Fixed half of a hand-operated coupling between a robot arm and a gripper. Datum: flange face z = 0 and its axis; the seam with the gripper is at z = -20.

- Arm: ISO 9409-1-50-4-M6, with a 31.5 mm centring recess and a hole for a 6 mm pin at 0 degrees on the 50 mm circle; screws at 45 degrees. The pin is pressed into this half.
- Gripper: 75 mm round; its plate, 48.6 wide and 5.9 high, slides in toward +x.
- Two steel rails hold that plate: 6 high, 43.9 long, backs at radius 35.6. Each takes three M4 screws at radius 32, 30 degrees apart about ±y.
- Contact board, 54.4 x 26.4 x 1.6, above the plate, from x = -26.7 to 27.7. Two M3 screws at radius 24.5, 22 degrees either side of +x, hold it with the pin block under it; an M2.5 screw at radius 25, 157 degrees, holds it by a post on its top, 5.1 across and 3 high.
- A 4.2 mm lead enters from -x at z = -7.5, by an M8 x 1 gland.
- Air port M5 x 0.5 at +x, z = -7.5. The air passes to the gripper at x = 31.2, y = 0, through an O-ring 3 x 1 that lies in the gripper's face at the seam.
- Safety catch turning on an M3 screw in front, at x = -6.5, z = -7.5. Behind it sit its ball plunger, M4 x 9, at x = -11, z = -7.5, and its stop pin, 2 x 6, at x = -4.06, z = -4.59.
- Load: 2.85 kg, 3.4 N m at the seam with the axis level, 200 N push.
- 1,000 a year.

The arm carries this mass all day and the loads are small, so it is aluminium 6061-T6: turned to 75 mm with its spigot, then milled and black anodised.

A channel 49 mm wide and 6 deep takes the plate, and flares to 53 mm at the mouth to guide it in. The rails' seats are cut to radius 35.6, so the backs locate the rails and 1.9 mm of wall stays outside them.

The flange screws go in from below through 11 mm holes that leave 6 mm under their heads; an M6 x 14 then stands out 8 mm into the arm. The rail screws are countersunk from the flange side, so nothing stands up against the arm.

The board lies in a bay over the channel. A 21 mm bore in the middle gives the lead room to turn down to it, and is threaded M22 x 1 at the top for a lid. Pocket corners are rounded for the cutters.

The part in FreeCAD (millimetres):

```python
"""Robot body."""

import math
import FreeCAD as App
import Part
from FreeCAD import Vector

UP, DOWN, RIGHT, LEFT = Vector(0, 0, 1), Vector(0, 0, -1), Vector(1, 0, 0), Vector(-1, 0, 0)
FRONT, BACK = Vector(0, -1, 0), Vector(0, 1, 0)
SIDES = (-1, 1)
PRESS = 0.02
LEAD_IN, BELOW_FLUSH = 0.3, 0.2
COARSE = {2: 0.4, 2.5: 0.45, 3: 0.5, 4: 0.7, 5: 0.8, 6: 1}
CLEAR = {2: 2.4, 2.5: 2.9, 3: 3.4, 4: 4.5, 6: 6.6}
SUNK_CONE = {2.5: 5.5, 3: 6.72, 4: 8.6}  # across the cone, run on to the head's top
SINK = {d: cone + 2 * BELOW_FLUSH for d, cone in SUNK_CONE.items()}
DRILL_POINT = 140


class Holes:
    """Like holes. kind: drill, flat (a flat floor), tap, ream, or seat (bored, with a flat floor)."""

    def __init__(self, name, at, along, d, depth, kind="drill", through=False, counter=(), sink=0, fine=0, beyond=0):
        self.name = name
        self.at = at
        self.along = along
        self.d = d
        self.depth = depth
        self.kind = kind
        self.through = through
        self.counter = counter  # counterbore: diameter, depth
        self.sink = sink  # countersink: diameter
        self.fine = fine  # pitch of a fine thread
        self.beyond = beyond  # depth of the core hole, where it runs on past the thread

    @property
    def pitch(self):
        return self.fine or COARSE[self.d]

    @property
    def core(self):
        """Diameter and depth of the drill that goes first."""
        if self.kind == "tap":
            return self.d - self.pitch, self.beyond or self.depth + 2 * self.pitch
        return (round(self.d - 0.2, 1), self.depth + 0.6) if self.kind == "ream" else (self.d, self.depth)

    @property
    def mouth(self):
        """Diameter of the countersink or lead-in."""
        return self.sink or (self.d + 2 * LEAD_IN if self.kind in ("ream", "seat") else 0)


def polar(r, degrees):
    return r * math.cos(math.radians(degrees)), r * math.sin(math.radians(degrees))


def prism(points, along):
    """A solid that runs from a closed outline."""
    return Part.Face(Part.makePolygon(points + points[:1])).extrude(along)


def spun(points):
    """A solid of revolution about Z through (radius, z) points."""
    outline = [Vector(r, 0, z) for r, z in points]
    return Part.Face(Part.makePolygon(outline + outline[:1])).revolve(Vector(0, 0, 0), UP, 360)


def drill(piece, groups):
    """Cuts groups of holes into a piece."""
    for h in groups:
        r, top = h.d / 2, h.counter[1] if h.counter else 0
        outline = [(0, 0), *([(h.counter[0] / 2, 0), (h.counter[0] / 2, top)] if h.counter else [])]
        outline += [(h.mouth / 2, top), (r, top + h.mouth / 2 - r)] if h.mouth > h.d else [(r, top)]
        outline.append((r, h.depth))
        if h.through or h.kind in ("flat", "seat"):
            outline.append((0, h.depth))
        else:
            core, deep = h.core[0] / 2, h.core[1]
            outline += [(core, h.depth), (core, deep)] if core < r else []
            outline.append((0, deep + core / math.tan(math.radians(DRILL_POINT / 2))))
        tool = spun(outline)
        turn = App.Rotation(UP, h.along)
        for at in h.at:
            piece = piece.cut(tool.transformed(App.Placement(Vector(*at), turn).toMatrix()))
    return piece


def rounded(solid, r):
    """Rounds the upright edges of a solid."""
    upright = [e for e in solid.Edges if e.BoundBox.XLength < 0.01 and e.BoundBox.YLength < 0.01]
    return solid.makeFillet(r, upright)


def pocket(x, y, z, r):
    """A pocket between pairs of coordinates; r rounds its upright edges."""
    size = [abs(b - a) for a, b in (x, y, z)]
    return rounded(Part.makeBox(*size, Vector(min(x), min(y), min(z))), r)


def both(half):
    return -half, half


BODY_H = 20
COUPLING_R, RIM_CHAMFER = 37.5, 0.5
SPIGOT_D, SPIGOT_H, SCREW_CIRCLE_R = 31.5, 3, 25  # ISO 9409-1-50-4-M6
FLANGE_SCREWS = [polar(SCREW_CIRCLE_R, a) for a in (45, 135, 225, 315)]
FLANGE_GRIP, FLANGE_HEAD_ROOM, FLANGE_PIN_DEPTH = 6, 11, 6
RAIL_SCREWS = [polar(32, a) for a in (60, 90, 120)]
BLOCK_SCREWS = [polar(24.5, a) for a in (-22, 22)]
BOARD_POST = polar(25, 157)
LID_D = 24
LID_HEAD = 1.2
LID_THREAD = 22
CHANNEL_HALF, CHANNEL_END, CHANNEL_H, MOUTH_HALF = 24.5, 25, 6, 26.5  # slot for the wedge plate, flared at its mouth
RAIL_R, RAIL_HALF = 35.6, 22
BAY_X, BAY_HALF, BOARD_T = (-27, 28), 13.5, 1.6  # bay of the coupling board
CEILING = CHANNEL_H - BODY_H
BAY_TOP, TRACK_ROOM = CEILING + BOARD_T + 0.1, (7.5, 2.5)  # half width and depth of the relief over the board's parts and tracks
GLAND_Z, GLAND_FACE, CABLE_WAY_D, BUSH_X = -7.5, 36.5, 6, (-32, -10)
AIR_X = 31.2
AIR_D = 2
SEAL_RAMP = 0.4
PLUG_FACE = 37.1
PLUG_HEAD = 1.2
UPPER_PORT_Z, UPPER_PLUG = -7.5, (7, 5, 0.5, 6)  # head, thread, pitch, length
CATCH_AT = (-6.5, -7.5)
CATCH_SEAT = 36
CATCH_HUB = 10
DETENT = (4.5, 180)
DETENT_FACE = 35.9
CATCH_STOP, STOP_PIN, STOP_OUT = (3.8, 50), (2, 6), 1.5


def behind_catch(place, y):
    x, z = polar(*place)
    return CATCH_AT[0] + x, -y, CATCH_AT[1] + z


def port(z, plug):
    head, thread, pitch, length = plug
    sunk = COUPLING_R - PLUG_FACE
    return Holes("air port", [(COUPLING_R, 0, z)], LEFT, thread, sunk + length + 1.6 * pitch, "tap", counter=(head + 0.2, sunk + PLUG_HEAD), fine=pitch)


BODY_HOLES = [
    Holes("lid", [(0, 0, SPIGOT_H)], DOWN, LID_THREAD, 7.5, "tap", counter=(LID_D + 0.2, LID_HEAD), fine=1, beyond=16),
    Holes("flange pin", [(SCREW_CIRCLE_R, 0, 0)], DOWN, 6 - PRESS, FLANGE_PIN_DEPTH, "ream"),
    Holes("rail screws", [(x, s * y, 0) for x, y in RAIL_SCREWS for s in SIDES], DOWN, CLEAR[4], -CEILING, through=True, sink=SINK[4]),
    Holes("pin block screws", [(*p, 0) for p in BLOCK_SCREWS], DOWN, CLEAR[3], -CEILING, through=True, sink=SINK[3]),
    Holes("board screw", [(*BOARD_POST, 0)], DOWN, CLEAR[2.5], -CEILING, through=True, sink=SINK[2.5]),
    Holes("marking holes", [(*polar(18.3, a), 0) for a in (45, 225)], DOWN, 1.5, 2),
    Holes("index hole", [(33.7, 0, 0)], DOWN, 2, 1.5),
    Holes("flange screws", [(*p, CEILING) for p in FLANGE_SCREWS], UP, CLEAR[6], -CEILING, through=True, counter=(FLANGE_HEAD_ROOM, -CEILING - FLANGE_GRIP)),
    Holes("room for the board's post", [(*BOARD_POST, BAY_TOP)], UP, 5.5, 3, "flat"),
    Holes("air way", [(AIR_X, 0, -BODY_H)], UP, AIR_D, BODY_H + UPPER_PORT_Z),
    port(UPPER_PORT_Z, UPPER_PLUG),
    Holes("gland", [(-COUPLING_R, 0, GLAND_Z)], RIGHT, 8, 6.8, "tap", counter=(12, COUPLING_R - GLAND_FACE), fine=1),
    Holes("cable way", [(-COUPLING_R, 0, GLAND_Z)], RIGHT, CABLE_WAY_D, COUPLING_R + BUSH_X[1], through=True),
    Holes("catch pivot", [(CATCH_AT[0], -COUPLING_R, CATCH_AT[1])], BACK, 3, 7.5, "tap", counter=(CATCH_HUB + 0.5, COUPLING_R - CATCH_SEAT)),
    Holes("detent", [behind_catch(DETENT, COUPLING_R)], BACK, 4, 12, "tap", counter=(4.2, COUPLING_R - DETENT_FACE + 0.5)),
    Holes("stop of the catch", [behind_catch(CATCH_STOP, CATCH_SEAT)], BACK, STOP_PIN[0], STOP_PIN[1] - STOP_OUT, "ream", sink=STOP_PIN[0]),  # H7 on m6
]
BODY_OUTLINE = [(0, SPIGOT_H), (SPIGOT_D / 2 - 0.5, SPIGOT_H), (SPIGOT_D / 2, SPIGOT_H - 0.5), (SPIGOT_D / 2, 0), (COUPLING_R - RIM_CHAMFER, 0),
                (COUPLING_R, -RIM_CHAMFER), (COUPLING_R, LEAD_IN - BODY_H), (COUPLING_R - LEAD_IN, -BODY_H), (0, -BODY_H)]


def rail_seats():
    """Room for both rails together. The rails' backs lie against the seats."""
    disc = Part.makeCylinder(RAIL_R, CHANNEL_H, Vector(0, 0, -BODY_H))
    band = Part.makeBox(2 * RAIL_HALF, 2 * COUPLING_R, CHANNEL_H, Vector(-RAIL_HALF, -COUPLING_R, -BODY_H))
    return rounded(disc.common(band), 4.5)


body = spun(BODY_OUTLINE)
body = body.cut(pocket((-2 * COUPLING_R, CHANNEL_END), both(CHANNEL_HALF), (-BODY_H, CEILING), 4.5))
body = body.cut(rail_seats()).removeSplitter()

rim = -math.sqrt(COUPLING_R**2 - MOUTH_HALF**2)
half = [(-RAIL_HALF, CHANNEL_HALF), (rim, MOUTH_HALF), (-COUPLING_R, MOUTH_HALF)]
flare = [Vector(x, y, -BODY_H) for x, y in half + [(x, -y) for x, y in half[::-1]]]
body = body.cut(prism(flare, UP * CHANNEL_H)).removeSplitter()

body = body.cut(pocket(BAY_X, both(BAY_HALF), (-BODY_H, BAY_TOP), 3.2))
body = body.cut(pocket((0, BAY_X[1]), both(TRACK_ROOM[0]), (-BODY_H, BAY_TOP + TRACK_ROOM[1]), 3.2)).removeSplitter()

# the air seal slides in under this ramp
ramp = [(BAY_X[1], -BODY_H), (BAY_X[1] + SEAL_RAMP, -BODY_H), (BAY_X[1], SEAL_RAMP - BODY_H)]
body = body.cut(prism([Vector(x, TRACK_ROOM[0] / 2, z) for x, z in ramp], FRONT * TRACK_ROOM[0]))

result = drill(body, BODY_HOLES)
Part.show(result)
```
